Holds one upright battery at a quadcopter's side, and ties the floor plate to the two centre plates above. Datum: middle of its floor on the floor plate; x along the craft, y outward.

- Battery: 126 × 81 mm, 165 mm high, 1.05 kg, lifted out upward by hand. It needs air from below.
- Two 20 mm straps at x = ±40 hold it down at 3 g, about 31 N.
- Floor plate: a window, 80 mm along x and 66 mm along y, is centred on the datum and open below.
- Centre plates: faces at z = 77 and 112, joined by 5 mm posts at x = ±72, y = −36 and 1. Their cut-out begins at y = −44.5 and is 131 mm long.
- Cross braces bear at x = ±69, with M3 screws at y = ±30, z = 10 and 64.
- Landing gear: M4 screws from above through the floor, at x = ±58, y = 6 and 34.
- Rain must run out.
- 120 a year.

So many fittings meet here that one printed PA12 piece replaces a box with brackets. At 120 a year it needs no tool.

The box is 130 × 88 × 110 mm with 1.5 mm walls. Ribs 5 mm high stiffen its outer face. Guide ribs inside leave 81.6 mm for the 81 mm battery, which stands on four ribs 5 mm above the base. Air enters and water leaves through a 32 × 60 mm opening.

Eyes with 5.4 mm bores go round the posts and fill the 35 mm between the centre plates, so the plates trap them. Bosses at x = ±69 take melted-in threads for the braces. Under the landing-gear screws the floor is 2.5 mm thick.

Each strap half enters through a slot just under the rim, and its sewn hem stops it outside. The straps therefore need no room beneath the battery.

CAD program (CadQuery, mm):

```python
"""Battery holder."""

import cadquery as cq

SIDES = (-1, 1)
M4_CLEAR = 4.5
FLOOR_TOP, BAY_Z, BAY_H = 365, 442, 35  # top of the floor plate; the bay between the centre plates
CAGE_X = 69
POST_BORE = 5.4
POST_BOSS = 9
HOLDER_Y, HOLDER_L, HOLDER_W, HOLDER_H, HOLDER_WALL, RIB = 124, 130, 88, 110, 1.5, (2.5, 5)  # rib: thickness, height
HOLDER_POSTS = [(s * 72, y) for s in SIDES for y in (-36, 1)]
BRACE_SCREWS = [(y, z) for y in (-30, 30) for z in (10, 64)]
CASE_SEAT = 5
STRAP_X = 40
STRAP_W = 20
STRAP_SLOT = HOLDER_H - 5
LEG_X = 58
LEG_Y = 146
SOCKET_SCREWS = (-16, 12)
SOCKET_PAD = 2.5


def level(z):
    return cq.Workplane("XY", origin=(0, 0, z))


def block(x, y, z):
    return level(z[0]).center(sum(x) / 2, sum(y) / 2).rect(x[1] - x[0], y[1] - y[0]).extrude(z[1] - z[0])


def across(width):
    return -width / 2, width / 2


def slab(length, width, radius, z0, z1):
    return level(z0).rect(length, width).extrude(z1 - z0).edges("|Z").fillet(radius)


def make_battery_holder():
    face, bay = HOLDER_W / 2, BAY_Z - FLOOR_TOP
    holder = slab(HOLDER_L, HOLDER_W, 3, 0, HOLDER_H)
    for z in (0, HOLDER_H / 2, HOLDER_H - RIB[0]):
        holder = holder.union(block(across(2 * CAGE_X - 1), (face - HOLDER_WALL, face + RIB[1]), (z, z + RIB[0])))
    for s in SIDES:
        x = s * (HOLDER_L - 1) / 2
        holder = holder.union(block((x - RIB[0] / 2, x + RIB[0] / 2), (face - 4, face + RIB[1]), (0, HOLDER_H)))
    holder = holder.union(block(across(RIB[0]), (face - 1, face + RIB[1]), (0, HOLDER_H)))

    # eyes for the standoffs between the centre plates
    holder = (
        holder
        .union(level(bay).pushPoints([(x * 0.94, y) for x, y in HOLDER_POSTS]).rect(72 * 0.12, 6).extrude(HOLDER_H - bay))
        .union(level(bay).pushPoints(HOLDER_POSTS).circle(POST_BOSS / 2).extrude(BAY_H))
        .cut(level(bay).pushPoints(HOLDER_POSTS).circle(POST_BORE / 2).extrude(BAY_H))
    )
    for s in SIDES:
        screws = cq.Workplane("YZ", origin=(s * CAGE_X, 0, 0)).pushPoints(BRACE_SCREWS)
        holder = holder.union(screws.circle(9 / 2).extrude(-s * 5)).cut(screws.circle(4 / 2).extrude(-s * 4.6))

    holder = holder.cut(
        slab(HOLDER_L - 2 * HOLDER_WALL, HOLDER_W - 2 * HOLDER_WALL, 3 - HOLDER_WALL, HOLDER_WALL, HOLDER_H)
    )
    # guide ribs
    holder = holder.union(level(1).rarray(2 * 16, 2 * (face - 2), 2, 2).rect(2, 2.4).extrude(HOLDER_H - 5))
    # the battery stands on four ribs, with air under it
    holder = holder.union(
        level(1).rarray(2 * STRAP_X - STRAP_W + 6, 2 * 27, 2, 2).rect(6, 32).extrude(CASE_SEAT - 1)
    )
    holder = holder.cut(
        level(STRAP_SLOT - 1.1).rarray(2 * STRAP_X, 1, 2, 1).rect(STRAP_W + 1, HOLDER_W).extrude(2.2)
    )
    holder = holder.union(level(1).rarray(2 * LEG_X, 1, 2, 1).rect(12, HOLDER_W - 2).extrude(SOCKET_PAD - 1))
    holder = holder.cut(slab(32, 60, 8, 0, HOLDER_WALL))  # drain and air inlet
    sockets = [(s * LEG_X, LEG_Y - HOLDER_Y + y) for s in SIDES for y in SOCKET_SCREWS]
    return holder.cut(level(0).pushPoints(sockets).circle(M4_CLEAR / 2).extrude(SOCKET_PAD))


result = make_battery_holder()
```
